The upper part of a robot head needs a cover against dust and fingers, in our beige. Datum: the quill's axis; z 0 on top of the head's housing, where the cover stands.

A collar on the housing, 6 mm high, locates it: x ±67, y −35 in front (slightly bowed) to 52.4 behind, with corners of about 23 mm radius. Inside, a plate fills x ±63.5 and y −28 to 49, with 21 mm corners, at z 223 to 233.5. A brake 37 across at (−44, 0) reaches z 261.

M3 threads wait at z 65 on the middle line, one in front at y −34.5 and one behind at y 52. A 25 mm snap-in plug closes an opening above the quill. Keep below z 300.

It rides at 1,200 mm/s, takes knocks, and comes off for greasing. The brake inside gives off 6 W. 300 a year.

I mould it in flame-retardant ABS, because a coil sits inside. The mould costs much at 300 a year, but it gives the rounded shape and the colour in one step, with no seam and no paint.

The cover is a plain shell, 140 mm wide and 265 mm high, with a 2.7 mm wall. So deep a shape has to slide off its core. It has 0.6° of draft, which narrows it by 2.8 mm a side at the top. At the inner plate's height that still leaves about 1.3 mm at the sides and behind, so the plate backs the wall up when something hits it. The bowed front stands further off, up to 5 mm in the middle, and bends that far before the plate holds it.

The foot fits over the collar with 0.3 mm all round. One screw in front and one behind then hold it, and it lifts off quickly. Their two holes are drilled in a jig, so the mould needs no side cores. The top edge is rounded to 8 mm.

CAD program (build123d, mm):

```python
"""Tower."""

import math
from collections import namedtuple
from build123d import *

UP = (0, 0, 1)
BACK = (0, 1, 0)
FRONT = (0, -1, 0)
ON = (Align.CENTER, Align.CENTER, Align.MIN)
UNDER = (Align.CENTER, Align.CENTER, Align.MAX)
PITCH = {2.5: 0.45, 3: 0.5, 4: 0.7, 5: 0.8, 6: 1, 8: 1.25}
CLEAR = {2.5: 2.9, 3: 3.4, 4: 4.5, 5: 5.5, 6: 6.6, 8: 9}
COUNTERBORE = {3: 6, 4: 7.5, 5: 9, 6: 11}
LEAD_IN = 0.5
TAP_RUN_OUT = 3  # pitches of core hole under a blind thread
REAM_STOCK, REAM_RUN_OUT = 0.2, 1
DOWEL_SLOT_RUN = 2
WALL = 2.7
DRAFT = 1
DEEP_DRAFT = 0.6
HEAD_TOP = 139
TOWER_HALF, TOWER_FRONT, TOWER_BOW, TOWER_REAR, TOWER_CORNER = 70, -38, 6, 55.4, 26
TOWER_TOP = 404
TOWER_EDGE = 8
TOWER_SCREW_Z = 204
TOWER_HOLE = 25
Holes = namedtuple("Holes", "kind d depth way at through head sink along", defaults=(False, 0, 0, None))  # way: the face's outward normal; along: a slot's direction


def clearance(size, depth, way, at, sink=0):
    return Holes("drill", CLEAR[size], depth, way, at, True, COUNTERBORE[size] if sink else 0, sink)


def mouths(holes, lift=0.0):
    """A place at each hole, looking out of it, so far above its mouth."""
    return [Location(Plane(Vector(p) + Vector(holes.way) * lift, z_dir=holes.way)) for p in holes.at]


def cut_dowel_slot(h):
    mouth = Plane(h.at[0], x_dir=h.along, z_dir=-Vector(h.way))
    for width, depth, taper in ((h.d, h.depth, 0), (h.d + 2 * LEAD_IN, 2 * LEAD_IN, 45)):
        with BuildSketch(mouth) as slot:
            SlotCenterToCenter(DOWEL_SLOT_RUN, width)
        extrude(slot.sketch, amount=depth, taper=taper, mode=Mode.SUBTRACT)


def cut_holes(table):
    for h in table.values():
        if h.kind == "slot":
            cut_dowel_slot(h)
            continue
        with Locations(*mouths(h)):
            Cylinder(h.d / 2, h.depth, align=UNDER, mode=Mode.SUBTRACT)
            if h.head:
                Cylinder(h.head / 2, h.sink, align=UNDER, mode=Mode.SUBTRACT)
            if h.kind == "tap" and not h.through:
                Cylinder((h.d - PITCH[h.d]) / 2, h.depth + TAP_RUN_OUT * PITCH[h.d], align=UNDER, mode=Mode.SUBTRACT)
            if h.kind == "ream":
                Cylinder((h.d - REAM_STOCK) / 2, h.depth + REAM_RUN_OUT, align=UNDER, mode=Mode.SUBTRACT)
            if h.kind in ("ream", "bore"):
                Cone(h.d / 2, h.d / 2 + LEAD_IN, LEAD_IN, align=UNDER, mode=Mode.SUBTRACT)


def disc(d, low, high, at=(0, 0), mode=Mode.ADD):
    with Locations((*at, low)):
        Cylinder(d / 2, high - low, align=ON, mode=mode)


def drafted(plan, root, tip, draft=DRAFT, edge=0.0):
    """A solid that narrows from the height of its root to that of its tip, whose edge may be rounded."""
    with BuildPart() as form:
        extrude(plan, amount=abs(tip - root), dir=UP, taper=draft)
        if edge:
            fillet(form.faces().sort_by(Axis.Z)[-1].edges(), edge)
    return Pos(0, 0, root) * (form.part if tip > root else form.part.mirror(Plane.XY))


def bow_radius(half, bow):
    return (half ** 2 + bow ** 2) / (2 * bow)


def bowed_plan(half, front, bow, rear, corner, inset=0.0):
    """A plan with a bowed front and round corners."""
    radius = bow_radius(half, bow)
    w, side = half - inset, front + radius - math.sqrt((radius - inset) ** 2 - (half - inset) ** 2)
    with BuildSketch() as plan:
        with BuildLine():
            ThreePointArc((-w, side), (0, front + inset), (w, side))
            Polyline((w, side), (w, rear - inset), (-w, rear - inset), (-w, side))
        make_face()
        fillet(plan.vertices(), corner - inset)
    return plan.sketch


def tower_plan(inset=0.0):
    return bowed_plan(TOWER_HALF, TOWER_FRONT, TOWER_BOW, TOWER_REAR, TOWER_CORNER, inset)


TOWER_H, TOWER_SCREW = TOWER_TOP - HEAD_TOP, TOWER_SCREW_Z - HEAD_TOP
TOWER_HOLES = {"front": clearance(3, WALL + 1, FRONT, [(0, TOWER_FRONT, TOWER_SCREW)]), "rear": clearance(3, WALL + 1, BACK, [(0, TOWER_REAR, TOWER_SCREW)])}


def tower_form(inset):
    return drafted(tower_plan(inset), 0, TOWER_H - inset, DEEP_DRAFT, TOWER_EDGE - inset)


side_holes = TOWER_HOLES

with BuildPart() as tower:
    add(tower_form(0))
    add(tower_form(WALL), mode=Mode.SUBTRACT)
    disc(TOWER_HOLE, 0, TOWER_H, mode=Mode.SUBTRACT)
    cut_holes(side_holes)

result = tower.part
```
